Close the rear of a 60 mm square stepping motor and carry its rear bearing. Datum: stator rear face and shaft axis; depths run rearward, +Y to the cable, +X to the right of it seen from the stator.

- Centre on the stator's 35 H5 bore; the rotor ends 1.9 mm inside it.
- Outline as the stator's: 37 mm flats, corners notched to 21.3 mm from both centre lines, clear of four M4 mounting screws on a 50 mm square.
- Bearing, 26 mm, slides at depth 4 to 12. Behind it: wave washer 25.6 x 21.4, 1.6 high, on a 0.5 shim. It may yield 0.35 more; inner ring 15.1.
- 10 mm shaft passes through, free beyond depth 18.5.
- Winding fills diameters 36.9 to 54.6, to depth 9.
- Four M3 x 40 screws, 61 mm circle, 60° + 90° steps, through the 20 mm stator into 5 mm of thread.
- 7.2 mm cable along +Y at depth 7, under a cover 30 wide: M2.5 x 8 at x ±12, y 35, through 4 mm.
- Earth screws: M3 inside, M4 outside.

Loads 82 N radial, 35 N axial; 100 °C. 20,000 a year.

Lug, boss and cup in one piece, 20,000 times a year, call for die-cast A380; only seats and holes are machined.

The boss ends in a spigot 1.2 mm high that enters the stator bore and stays 0.7 mm from the rotor. It is turned with the 26 mm pocket in one chucking, so the bearing runs true to the bore. Inside a groove for shim and washer, a 13.8 mm land stands 0.35 mm behind the inner ring and stops a hard push.

The screw seats lie at depth 15, because 40 − 20 − 5 = 15. Their recesses are 2.5 mm deep and sink the heads. They leave little floor under the cup's corner, so its root radius is 3.5 mm, which keeps about 1.5 mm there.

The lug has 4.5 mm ears, enough for the 4 mm of M2.5 screw that reaches them, and a 6.5 mm middle for the M4 thread. Three ribs in its half-round groove bite 0.6 mm into the cable.

CAD program (CadQuery, mm):

```python
"""Rear bracket. Z runs forward along the shaft, 0 on the motor's mounting face; the stator's rear face is at Z = -31, so depth = -31 - Z."""

import math
import cadquery as cq

FRAME = 60
FLAT_W = 37  # the flats between the corner notches
NOTCH = 21.3  # the notches' inner corner, from both centre lines
BLEND = 2.5
FRONT_L = 11
STACK_L = 20
BODY_L = 48.5
Z_STACK = -FRONT_L
Z_REAR = Z_STACK - STACK_L
RELIEF_DEPTH = 0.3
DRAFT = 1
CORE_DRAFT = 2.5
STOCK = 0.4  # on turned faces
CHAMFER = 0.3
ROOM_D = 55.6  # round the coil ends
BOSS_D = 35.8
REAR_FLOOR = -45
ROOT_R = 1.5
REAR_ROOT_R = 3.5
REAR_BOSS_DRAFT = 1.5  # leaves room for the insulating cap over the winding
CORNER_R = 0.5
SPIGOT_H = 1.2  # the boss enters the stator's bore
REAR_HOLE_D = 10.4  # guides the shaft before the rotor enters the stator
STOP_D = 13.8  # the land round it, behind the rear bearing's inner ring
SLIP = 0.01  # taken off a diameter that slides into place
M2_5 = 2.5
M3 = 3
M3_CLEAR = 3.4
M4 = 4
TIE_CIRCLE = 61
TIE_ANGLE = 60  # one beside each notch, like a pinwheel
RECESS_R = 5
RECESS_DEPTH = 2.5
LUG_W = 30
LUG_TOP = 39.5
LUG_SHOULDER = 37.5
LUG_R = 3
PAD_W = 19
PAD_T = 6.5
PAD_STEP = 0.4
LUG_T = 4.5
Z_CABLE = -38  # the lug's face, and the cable's axis
COLLAR_D = 10
COLLAR_H = 0.5
EAR_PITCH = 24
EAR_Y = 35
CABLE_D = 7.2
CABLE_HOLE = 7.4
LEAD_SLOT = 10
GRIP_Y, GRIP_PITCH = 35.7, 2.7  # three ribs in the lug's groove; the cover has only the outer two, and between them a rubber bush that presses on the cable
GRIP_BITE, GRIP_TIP, GRIP_ROOT = 0.6, 0.8, 1.4  # into the sheath, all round; widths of a rib
TERMINAL_X = 6.5  # the outer protective-earth terminal, M4
EARTH_R = 22.2  # the inner earth stud
EARTH_ANGLE = 170
EARTH_BOSS_D = 6.5
EARTH_BOSS_H = 0.5
BORE_D = 35
BEARING_D, BEARING_W = 26, 8
BEARING_SPAN = 25  # between the shaft's shoulders
WAVE_D = 25.6
WAVE_H = 1.6
WAVE_TRAVEL = 0.35  # a hard push on the shaft ends on the rear bracket's land, at 42 N and 1380 MPa in the washer
SHIM_T = 0.5
Z_FRONT_POCKET = -2
Z_FRONT_SHOULDER = Z_FRONT_POCKET - BEARING_W
Z_REAR_SHOULDER = Z_FRONT_SHOULDER - BEARING_SPAN
Z_REAR_BEARING = Z_REAR_SHOULDER - BEARING_W
Z_STOP = Z_REAR_BEARING - WAVE_TRAVEL
Z_REAR_POCKET = Z_REAR_BEARING - WAVE_H - SHIM_T
SHUT_OFF = 3


def lean(depth, angle):
    return abs(depth) * math.tan(math.radians(angle))


def polar(radius, angle):
    return radius * math.cos(math.radians(angle)), radius * math.sin(math.radians(angle))


def spun(point, angle):
    (x, y), (c, s) = point, polar(1, angle)
    return x * c - y * s, x * s + y * c


OUTLINE_POINTS = [spun(p, 90 * k) for k in range(4) for p in ((FRAME / 2, FLAT_W / 2), (NOTCH, NOTCH), (FLAT_W / 2, FRAME / 2))]
TIE_POINTS = [polar(TIE_CIRCLE / 2, TIE_ANGLE + 90 * k) for k in range(4)]
EAR_POINTS = [(-EAR_PITCH / 2, EAR_Y), (EAR_PITCH / 2, EAR_Y)]
EARTH_POINT = polar(EARTH_R, EARTH_ANGLE)
Z_EARTH = REAR_FLOOR + EARTH_BOSS_H


def turned(*points):
    """A solid round the axis; its half section has the points (radius, z) or (radius, z, fillet)."""
    corners = [p[:2] for p in points]
    half = cq.Sketch().polygon(corners + corners[:1])
    for r, z, radius in (p for p in points if len(p) > 2):
        half = half.vertices(cq.selectors.NearestToPointSelector((r, z, 0))).fillet(radius).reset()
    return cq.Workplane("XZ").placeSketch(half).revolve(360, (0, 0, 0), (0, 1, 0))


def drafted(outline, depth, draft=DRAFT):
    """A solid from the outline to the rear, narrowing by the draft."""
    end = outline.offset2D(-lean(depth, draft), "intersection")[0].moved(cq.Location((0, 0, -depth)))
    return cq.Workplane(obj=cq.Solid.makeLoft([outline, end]))


def body_outline(z=0):
    """The square with its four corners notched for the mounting screws."""
    outline = cq.Wire.makePolygon([(x, y, z) for x, y in OUTLINE_POINTS], close=True)
    return outline.fillet2D(BLEND, outline.Vertices())


def lug_outline(z, foot):
    """The outline that the cable lug and the outlet cover share, down to the height foot."""
    side = [(LUG_W / 2, foot), (LUG_W / 2, LUG_SHOULDER), (PAD_W / 2, LUG_TOP - PAD_STEP), (PAD_W / 2, LUG_TOP)]
    points = side + [(-x, y) for x, y in reversed(side)]
    outline = cq.Wire.makePolygon([(x, y, z) for x, y in points], close=True)
    return outline.fillet2D(LUG_R, [v for v in outline.Vertices() if abs(v.Center().y - LUG_SHOULDER) < 0.01])


def grip_rib(k):
    """Points (radius, y) over rib k of the cable's grip: -1, 0 or 1, from the inside out."""
    y, root, tip = GRIP_Y + k * GRIP_PITCH, CABLE_HOLE / 2, CABLE_D / 2 - GRIP_BITE
    return [(root, y - GRIP_ROOT / 2), (tip, y - GRIP_TIP / 2), (tip, y + GRIP_TIP / 2), (root, y + GRIP_ROOT / 2)]


def cable_way(*points):
    """The cable's way, through points (radius, y) and out of the collar."""
    return (
        cq.Workplane("XY", origin=(0, 0, Z_CABLE))
        .polyline([(0, points[0][1]), *points, (CABLE_HOLE / 2, FRAME), (0, FRAME)])
        .close()
        .revolve(360, (0, 0, 0), (0, 1, 0))
    )


def coil_room(mouth, floor, root, boss_draft):
    """The ring-shaped room round a bracket's bearing boss."""
    deep = floor - mouth
    return turned((BOSS_D / 2, mouth), (BOSS_D / 2 + lean(deep, boss_draft), floor, ROOT_R), (ROOM_D / 2 - lean(deep, CORE_DRAFT), floor, root), (ROOM_D / 2, mouth))


def turned_seat(face, way, pocket, hole, through):
    """What the lathe takes from a bracket's stator side, which looks along way: face and spigot; pocket and shaft hole."""
    tip, out = face + way * SPIGOT_H, face + way * 2 * SPIGOT_H
    spigot, bore, foot = (BORE_D - SLIP) / 2, BEARING_D / 2, face - way * RELIEF_DEPTH
    return turned((FRAME, face), (BOSS_D / 2 + 1, face), (BOSS_D / 2 + 1, foot), (spigot, foot), (spigot, tip - way * CHAMFER), (spigot - CHAMFER, tip), (bore + CHAMFER, tip), (bore, tip - way * CHAMFER),
                  (bore, pocket), (hole / 2, pocket), (hole / 2, through), (0, through), (0, out), (FRAME, out))


def rear_casting():
    seat, tip = Z_REAR + STOCK, Z_REAR + SPIGOT_H + STOCK
    pocket, floor, hole = BEARING_D / 2 - STOCK, Z_REAR_POCKET + STOCK, REAR_HOLE_D / 2 - STOCK
    land, stop = STOP_D / 2 + STOCK, Z_STOP + STOCK
    wall = FRAME / 2 - lean(seat - Z_CABLE, DRAFT)

    casting = drafted(body_outline(seat), BODY_L + seat)
    casting = casting.union(turned((0, seat), (BOSS_D / 2, seat), (BOSS_D / 2 - lean(SPIGOT_H, CORE_DRAFT), tip), (0, tip)))

    # the cable lug: ears, the thicker middle, and half of the collar
    casting = casting.union(drafted(lug_outline(Z_CABLE, ROOM_D / 2), LUG_T))
    pad = [(PAD_W / 2, ROOM_D / 2), (PAD_W / 2, LUG_TOP), (-PAD_W / 2, LUG_TOP), (-PAD_W / 2, ROOM_D / 2)]
    casting = casting.union(drafted(cq.Wire.makePolygon([(x, y, Z_CABLE) for x, y in pad], close=True), PAD_T))
    casting = (
        casting.edges()
        .filter(lambda e: Z_CABLE - CORNER_R > e.Center().z > Z_CABLE - PAD_T - CORNER_R and abs(e.Center().x) < LUG_W / 2 and abs(e.Center().y - wall) < CORNER_R)
        .fillet(CORNER_R)
    )
    collar = (
        cq.Workplane(cq.Plane(origin=(0, LUG_TOP - COLLAR_H, Z_CABLE), xDir=(1, 0, 0), normal=(0, 1, 0)))
        .moveTo(-COLLAR_D / 2, 0)
        .threePointArc((0, COLLAR_D / 2), (COLLAR_D / 2, 0))
        .close()
        .extrude(2 * COLLAR_H)
    )
    casting = casting.union(collar)

    # the wall under the cover leans the other way, with the die half that forms the lug's face
    under_cover = (
        cq.Workplane("YZ")
        .polyline([(wall, Z_CABLE), (FRAME, Z_CABLE), (FRAME, seat), (wall - lean(seat - Z_CABLE, DRAFT), seat)])
        .close()
        .extrude(LUG_W / 2, both=True)
    )
    casting = casting.cut(under_cover)
    casting = casting.cut(coil_room(seat, REAR_FLOOR, REAR_ROOT_R, REAR_BOSS_DRAFT))
    earth_boss = cq.Wire.makeCircle(EARTH_BOSS_D / 2, cq.Vector(*EARTH_POINT, Z_EARTH), cq.Vector(0, 0, 1))
    casting = casting.union(drafted(earth_boss, 2 * EARTH_BOSS_H, -4 * CORE_DRAFT))

    # the cored bearing pocket, with its land and the shaft hole
    casting = casting.cut(turned((0, tip), (pocket, tip), (pocket - lean(tip - floor, CORE_DRAFT), floor, 2 * STOCK), (land + lean(stop - floor, 4 * CORE_DRAFT), floor, 2 * STOCK), (land, stop), (hole, stop),
                                 (hole - lean(BODY_L + stop, CORE_DRAFT), -BODY_L), (0, -BODY_L)))

    # the way of the leads: a notch in the wall, and a ribbed groove up the lug
    notch = cq.Workplane("XY", origin=(0, ROOM_D / 2, Z_CABLE)).rect(LEAD_SLOT, LEAD_SLOT).extrude(seat - Z_CABLE, taper=-SHUT_OFF)
    casting = casting.cut(notch)
    casting = casting.cut(cable_way((CABLE_HOLE / 2, EARTH_R), *grip_rib(-1), *grip_rib(0), *grip_rib(1)))

    # for a tie screw's head
    recess = turned((0, 0), (RECESS_R + lean(RECESS_DEPTH, CORE_DRAFT), 0), (RECESS_R, RECESS_DEPTH, CORNER_R), (0, RECESS_DEPTH))
    for x, y in TIE_POINTS:
        casting = casting.cut(recess.translate((x, y, -BODY_L)))
    return casting


def make_rear_bracket():
    bracket = rear_casting().cut(turned_seat(Z_REAR, 1, Z_STOP, REAR_HOLE_D, -FRAME))
    bracket = bracket.cut(turned((0, Z_STOP), (REAR_HOLE_D / 2 + CHAMFER, Z_STOP), (0, Z_STOP - REAR_HOLE_D / 2 - CHAMFER)))  # lead-in for the shaft
    # the groove for shim and wave washer
    groove = cq.Workplane("XY", origin=(0, 0, Z_STOP)).circle(WAVE_D / 2 + 0.1).circle(STOP_D / 2).extrude(Z_REAR_POCKET - Z_STOP)
    bracket = bracket.cut(groove)
    return (
        bracket.copyWorkplane(cq.Workplane("XY"))
        .pushPoints(TIE_POINTS)
        .hole(M3_CLEAR, BODY_L)
        .pushPoints(EAR_POINTS)  # M2.5 for the cover
        .hole(M2_5, BODY_L)
        .pushPoints([(TERMINAL_X, EAR_Y)])  # M4 earth terminal
        .hole(M4, BODY_L)
        .pushPoints([EARTH_POINT])  # M3 for the earth lug
        .hole(M3, BODY_L)
    )


result = make_rear_bracket()
```
